When the motor unit of a blasting tool is screwed to its gearbox, a splined shaft that already stands in the gearbox must find its way into the motor's output. The fitter can't see it. This part, inside the motor unit, leads it there. Positions run rearward from a step in the unit's bore.

- Unit's bore: 20 mm ahead of the step, 24 mm behind it.
- Shaft: 10.2 mm over its splines, held only at its far end, so its tip droops.
- Output: a turning nose, 15 mm across, with its splined hole starting at 6.5.
- In service the shaft turns at 255 rpm and must run clear.
- The part goes in from the rear, before the output.
- Greased; no load but the shaft's push at assembly.
- 300 a year.

A drooping tip has to be lifted to the centre and released close to the splined hole, so a steep funnel with a short straight end does the work. It is a plain turned ring of free-cutting steel. The shaft's splines scrape along it at each fitting, and steel stands that better than the soft alternatives.

The mouth is 19 mm, almost the full 20 mm ahead of it, and catches a tip that lies up to 4.4 mm off centre. A 45° bevel, 4 mm deep, narrows it to 11 mm. The last 2 mm is straight. This leaves 0.4 mm round the splines, near enough to start them and enough to run clear.

The outside is 23.9 mm, a loose fit in the 24 mm bore. At 6 mm long it has 0.5 mm of end play between the step and the turning nose. The shaft's push at assembly can leave it against the nose, where it rubs in grease and without load, which does no harm. The step stops it in front and the output keeps it in behind, so it needs no fastening.

The part in OpenSCAD (millimetres):

```openscad
// Guide collar. Its bevel leads the splined shaft into the motor's output when the motor unit is screwed on.

$fn = 96;

GUIDE_L = 6;
GUIDE_SEAT_D = 24;
GUIDE_BORE = 11;
GUIDE_BEVEL = 4;
GUIDE_D = GUIDE_SEAT_D - 0.1;
FRONT_CHAMFER = 0.5;
REAR_CHAMFER = 0.3;

// The face that is revolved about z: between the outer contour and the bore's.
module half_section() {
    polygon([
        [GUIDE_BORE / 2 + GUIDE_BEVEL, 0],
        [GUIDE_D / 2 - FRONT_CHAMFER, 0],
        [GUIDE_D / 2, FRONT_CHAMFER],
        [GUIDE_D / 2, GUIDE_L - REAR_CHAMFER],
        [GUIDE_D / 2 - REAR_CHAMFER, GUIDE_L],
        [GUIDE_BORE / 2, GUIDE_L],
        [GUIDE_BORE / 2, GUIDE_BEVEL]
    ]);
}

module collar() {
    rotate_extrude() half_section();
}

collar();
```
